Outer casing for a turbomolecular pump, 40 a year. All heights are from the top of the aluminium base ring.

The base is 232 mm across. It has a 191.9 mm register 3 mm high, an O-ring groove from 197 to 204.6 mm, and eight holes for M8 screws from below on 216 mm, the first at 22.5°. Inside stands a stack of stator rings, 191.9 mm outside and 182 mm inside, up to 138 mm. A wave spring, 0.8 mm high when pressed, must hold it down from above. The stack has to be concentric with the base.

On top sits a stainless steel ISO-K 160 flange; its socket takes a 159 mm tube of 150 mm bore that ends at 179 mm. A 20 kg valve stands on that flange. Vacuum inside, air outside. Within the stack an aluminium rotor of 2.7 kg turns at 27,000 rpm; if it bursts, the casing must hold the pieces.

I turn the casing from heavy 304 tube, so that it welds to the flange and gives off little gas. One 192 mm bore fits both the base's register and the stator rings. It is cut in the same set-up as the foot's face, which keeps the stack square and concentric.

At 138.8 mm the bore steps in to 182 mm. That shoulder presses the wave spring, so the stack is clamped without close control of its total height. Above it the inside tapers to 150 mm, and the outside to the flange's 159 mm.

Round the stack the wall is 10 mm: air pressure gives 0.1 × 106 / 10 = 1.1 MPa, and the valve's 200 N hardly counts. A burst rotor does. With 0.0074 kg m² at 2,827 rad/s it holds 0.5 × 0.0074 × 2,827² = 30 kJ. A 4 mm wall, about 246 cm³ round the stack, would take some 120 J/cm³ when stretched by 30%, so 30 kJ in all, and only if it stretched evenly; pieces strike it in a few places. That leaves no reserve. At 10 mm, 212 mm outside, the wall has about 635 cm³ there and takes about 76 kJ, 2.5 times what the rotor holds. That too counts on even stretching, but here two fifths of the wall are enough.

The foot is 232 mm wide and 29 mm high. Its M8 threads are blind, drilled about 21 mm deep, and lie outside the O-ring. The bore's mouth is chamfered to enter over the rings.

The part in OpenSCAD (millimetres):

```openscad
// Pump housing.

$fn = 192;

PITCH = 1.25;  // M8
ISO_TUBE = 159;
ISO_BORE = 150;
ISO_SEAT = 8;
PUMP_BASE_D = 232;
PUMP_D = 212;  // leaves 10 mm of wall round the stack, to hold a burst rotor
PUMP_H = 187;
PUMP_PCD = 216;
STACK_D = 192;
STACK_BORE = 182;
STACK_Z = 42;
STAGES = 8;
STAGE_H = 12;
WAVE_GAP = 0.8;
PUMP_TAPS_HOUSING = 14;  // length of full thread
eps = 0.01;

stack_top = STACK_Z + STAGES * STAGE_H + WAVE_GAP;

function round_tenth(x) = round(x * 10) / 10;

// How deep tap and drill go for so much full thread.
function tap_depth(length) = round_tenth(length + 2 * PITCH);
function drill_depth(d, length) = round_tenth(length + 3.5 * PITCH + 0.3 * d);

// A tapped hole that goes up from z = 0.
module blind_thread(d, length) {
    translate([0, 0, -eps]) {
        cylinder(d = d, h = tap_depth(length) + eps);
        cylinder(d = round_tenth(d - PITCH), h = drill_depth(d, length) + eps);
    }
}

// The end of a tube that takes an ISO-K 160 weld flange, whose face lies on z = PUMP_H.
iso_end = [
    [ISO_BORE / 2, PUMP_H - ISO_SEAT],
    [ISO_TUBE / 2, PUMP_H - ISO_SEAT]
];

outside = [
    [ISO_TUBE / 2, 155],
    [PUMP_D / 2 - 12, 154],
    [PUMP_D / 2, 143],
    [PUMP_D / 2, 39],
    [PUMP_D / 2 + 4, 38],
    [PUMP_BASE_D / 2, 29],
    [PUMP_BASE_D / 2, 0]
];

inside = [
    [STACK_D / 2 + 0.5, 0],
    [STACK_D / 2, 1],
    [STACK_D / 2, stack_top],
    [STACK_BORE / 2, stack_top],
    [STACK_BORE / 2, stack_top + 3],
    [ISO_BORE / 2, 149]
];

module housing() {
    difference() {
        rotate_extrude()
            polygon(concat(iso_end, outside, inside));

        for (k = [0 : 7])
            rotate([0, 0, 22.5 + 45 * k])
                translate([PUMP_PCD / 2, 0, 0])
                    blind_thread(8, PUMP_TAPS_HOUSING);
    }
}

housing();
```
